- Shields the safety laser scanner at the nose of a greenhouse robot from knocks and spray, without blocking its view.
- Datum: the scanner's upright axis; heights are above the ground.
- The scanner hangs head down from a plate at 186 mm. Its body is 60 mm across and ends at 136 mm, and its feet span 86 mm across the robot. The beam leaves at 123.5 mm and must be free to the front and both sides.
- Two 14 mm cable holes pass that plate, 26 mm behind the axis and 44 mm to either side. The plate is cut to suit the pod and fixed inside it.
- Behind stands a sloping steel wall, 46 mm behind the axis at a height of 131 mm and 21 mm behind it at 336 mm. The pod is carried by this wall.
- Above, the hood's lower edge is at 337 mm. Its front face is 34.5 mm ahead of the axis, and the pod may not stand out further.
- The lamps on the scanner's body must be visible from the front.
- Made 20 times a year.

Three sides are enough, because the wall behind closes the fourth. So the pod is one U of 1.5 mm DC01 sheet, laser-cut and folded twice, with its rear edges cut to the wall's slope and welded there. Powder coat follows.

The lower rim is at 131 mm, 7.5 mm above the beam, and the pod stays open below. Any lower and the rim would eat into that gap.

Inside it is 126 mm wide, which leaves 12 mm of plate between each cable hole and the side. The front lies flush with the hood and 3 mm clear of the scanner.

An 88 mm wide opening starts at 146 mm, so the scanner's lamps show through it. The sheet left around the opening gives a tinted window room to be glued on from inside.

CAD program (build123d, mm):

```python
"""Sensor pod, drawn where it lies on the robot: the front looks toward -x, z = 0 is the ground, and the scanner's axis stands at x = -769, y = 0."""

import math
from functools import cache
from build123d import *

SHEET = 1.5
SKIRT_Z = 337
NOSE_X = -802
BOX_X = 713
BOX_LEAN = 34
BOX_Z = 68
POD_Y, POD_Z = 63, 131
X = Vector(1, 0, 0)
SIDES = (-1, 1)


def grid(xs, ys, zs):
    return [(x, y, z) for x in xs for y in ys for z in zs]


def both(value):
    return -value, value


def outline(points, plane=Plane.XY, radius=0):
    """A polygon; a point's third number, or else radius, rounds that corner."""
    with BuildSketch() as sketch:
        with BuildLine():
            Polyline(*[p[:2] for p in points], close=True)
        make_face()
        for p in points:
            if r := (p[2] if len(p) > 2 else radius):
                fillet(sketch.vertices().sort_by_distance((*p[:2], 0))[0], r)
    face = sketch.face()
    return plane * (face if face.normal_at().Z > 0 else -face)


def panel(xs, ys, plane=Plane.XY, radius=0):
    return outline([(xs[0], ys[0]), (xs[1], ys[0]), (xs[1], ys[1]), (xs[0], ys[1])], plane, radius)


def folded(facets, t, out):
    """Sheet metal, t thick, from the polygons of one of its faces; the metal lies toward out from the first.
    Each further facet is bent off the earlier one with which it shares an edge, at an inner radius of t."""
    rims, faces, folds = [], [], []
    edges = lambda rim: list(zip(rim, rim[1:] + rim[:1]))
    normal = lambda rim: sum((a.cross(b) for a, b in edges(rim)), Vector()).normalized()
    for facet in facets:
        rim = [Vector(p) for p in facet]
        if rims:
            parent, a, b = next((k, a, b) for k, old in enumerate(rims) for a, b in edges(old) if {(a, b), (b, a)} & set(edges(rim)))
            folds.append((parent, len(rims), a, b))
        rims.append(rim[::-1] if ((a, b) in edges(rim) if rims else normal(rim).dot(out) < 0) else rim)
        faces.append(Face(Wire.make_polygon(rims[-1])))
    bends = []
    for parent, child, a, b in folds:
        along, n, m = (b - a).normalized(), normal(rims[parent]), normal(rims[child])
        angle, convex = n.get_angle(m), along.cross(m).dot(n) < 0
        back = (t if convex else 2 * t) * math.tan(math.radians(angle / 2))
        starts = {parent: a + n.cross(along) * back, child: a + along.cross(m) * back}
        for k, start in starts.items():
            lo, hi = a - along * 2 * t, b + along * 2 * t
            faces[k] = faces[k].cut(Face(Wire.make_polygon([lo - (start - a), hi - (start - a), hi + (start - a), lo + (start - a)]))).face()
        bends.append((starts, along, n, m, angle, convex))
    solids = [Solid.extrude(face, normal(rim) * t) for face, rim in zip(faces, rims)]
    for starts, along, n, m, angle, convex in bends:
        spans = [[(Vector(v) - s).dot(along) for v in faces[k].vertices() if (Vector(v) - s).cross(along).length < 1e-4] for k, s in starts.items()]
        lo, hi = (next(iter(starts.values())) + along * s for s in (max(map(min, spans)), min(map(max, spans))))
        solids.append(Solid.revolve(Face(Wire.make_polygon([lo, hi, hi + n * t, lo + n * t])), angle, Axis(lo + n * (-t if convex else 2 * t), n.cross(m))))
    return solids[0].fuse(*solids[1:], tol=1e-4)


def box_end_x(z):
    return -BOX_X - BOX_LEAN * (z - BOX_Z) / (SKIRT_Z - BOX_Z)


POD_WINDOW = (44, 146, 318)


@cache
def make_pod():
    back = lambda z: box_end_x(z) - SHEET - 0.05
    top = SKIRT_Z - 1
    face = grid([NOSE_X], both(POD_Y), [top]) + grid([NOSE_X], both(-POD_Y), [POD_Z])
    sides = [[(NOSE_X, s * POD_Y, top), (NOSE_X, s * POD_Y, POD_Z), (back(POD_Z), s * POD_Y, POD_Z), (back(top), s * POD_Y, top)] for s in SIDES]
    with BuildPart() as p:
        add(folded([face, *sides], SHEET, -X))
        extrude(panel(both(POD_WINDOW[0]), POD_WINDOW[1:], Plane.YZ.offset(NOSE_X), 5), -SHEET, mode=Mode.SUBTRACT)
    return p.part


result = make_pod()
```
